- Turns a cleaning robot's roller brush: it joins a belt pulley to the square tube inside the brush.
- Datum: the inner face of the head's end plate, outward positive.
- Bearing in the plate: 12 × 24 × 6 mm, from 0 to 6. Beyond it the plate has a 20 mm hole, to 8.
- Pulley: bore 12 mm, from 10 to 38, with a 4 × 4 × 20 key at its middle. The belt runs at 20.
- Tube: 25 mm square, 2 mm wall, ending at −9. A 6.2 mm hole crosses it at −15.5.
- The tube's length varies a little, so the stub must find its place before it is fixed.
- Torque 4.8 N m, 9.6 peak; belt pull 500 N at peak.
- Wash water. 300 a year.

Torque comes in by a key and leaves through a square, so neither end relies on friction. The stub is turned from stainless 303 at both ends, then the square and keyway are milled.

The plug is 20.8 mm across flats in a 21 mm tube and 30 long. It is made from 25 mm round, which leaves the corners cut off and clear of the tube's inside corners. An M5 cross thread takes a screw from each side; the tube's larger holes let the stub shift about 0.6 mm either way first.

A 15 mm shoulder meets only the bearing's inner ring. The seat is 12.01 mm, a light press, and beyond it the shaft drops to 11.98 so the pulley slides on.

The belt pulls 17 mm outside the bearing's middle: 500 × 17 = 8.5 N m, or 50 MPa in the 12 mm shaft. The keyway starts 11 mm further out, where about a third of that bending is left.

CAD program (FreeCAD, mm):

```python
"""Drive stub. z points outward; the end plate's inner face, the brief's datum, is at z = 8."""

import FreeCAD as App
import Part
from FreeCAD import Vector

MOTOR_SHAFT, KEY, KEY_L, KEY_DEPTH = 12, 4, 20, 2.5  # DIN 6885 key
BEARING_GRIP = 0.01
BEAM_HALF = 570
ARM_T = 8
TUBE_SIDE, TUBE_WALL, TUBE_BOLT, STUB_X, STUB_PLUG = 25, 2, 7.5, 562, 30
PULLEY_L = 28
PULLEY_GAP = 2


def turned(*corners):
    """Half the section of a round piece, from its corners: (diameter, z) or (diameter, z, chamfer)."""
    spots, points = [Vector(c[0] / 2, 0, c[1]) for c in corners], []
    for k, (corner, spot) in enumerate(zip(corners, spots)):
        if len(corner) > 2:
            for other in (spots[k - 1], spots[(k + 1) % len(spots)]):
                points.append(spot + (other - spot).normalize() * corner[2])
        else:
            points.append(spot)
    return Part.Face(Part.makePolygon(points + points[:1]))


STUB_SEAT = BEAM_HALF - STUB_X
PULLEY_X = BEAM_HALF + ARM_T + PULLEY_GAP
STUB_KEY = PULLEY_X + PULLEY_L / 2 - STUB_X
PLUG_FIT = TUBE_SIDE - 2 * TUBE_WALL - 0.2


def make_drive_stub():
    end = STUB_KEY + PULLEY_L / 2 + 1
    seat, past = MOTOR_SHAFT + BEARING_GRIP, STUB_SEAT + ARM_T
    part = turned(
        (0, -STUB_PLUG), (TUBE_SIDE, -STUB_PLUG, 2.5), (TUBE_SIDE, 3, 0.5), (15, 3), (15, STUB_SEAT),
        (seat, STUB_SEAT), (seat, past), (MOTOR_SHAFT - 0.02, past + 1), (MOTOR_SHAFT - 0.02, end, 0.6),
        (0, end),
    ).revolve(Vector(0, 0, 0), Vector(0, 0, 1), 360)

    # four flats drive the square tube
    around = Part.makeCylinder(TUBE_SIDE, STUB_PLUG, Vector(0, 0, -STUB_PLUG))
    square = Part.makeBox(PLUG_FIT, PLUG_FIT, STUB_PLUG, Vector(-PLUG_FIT / 2, -PLUG_FIT / 2, -STUB_PLUG))
    part = part.cut(around.cut(square))

    x, r = MOTOR_SHAFT / 2 - KEY_DEPTH, KEY / 2
    low, high = STUB_KEY - KEY_L / 2, STUB_KEY + KEY_L / 2
    a, b = Vector(x, -r, low + r), Vector(x, r, low + r)
    c, d = Vector(x, r, high - r), Vector(x, -r, high - r)
    slot = Part.Wire([
        Part.Arc(a, Vector(x, 0, low), b).toShape(),
        Part.LineSegment(b, c).toShape(),
        Part.Arc(c, Vector(x, 0, high), d).toShape(),
        Part.LineSegment(d, a).toShape(),
    ])
    part = part.cut(Part.Face(slot).extrude(Vector(KEY, 0, 0)))

    hole = Part.makeCylinder(2.5, 2 * TUBE_SIDE, Vector(0, -TUBE_SIDE, -TUBE_BOLT), Vector(0, 1, 0))
    return part.cut(hole).removeSplitter()


result = make_drive_stub()
Part.show(result)
```
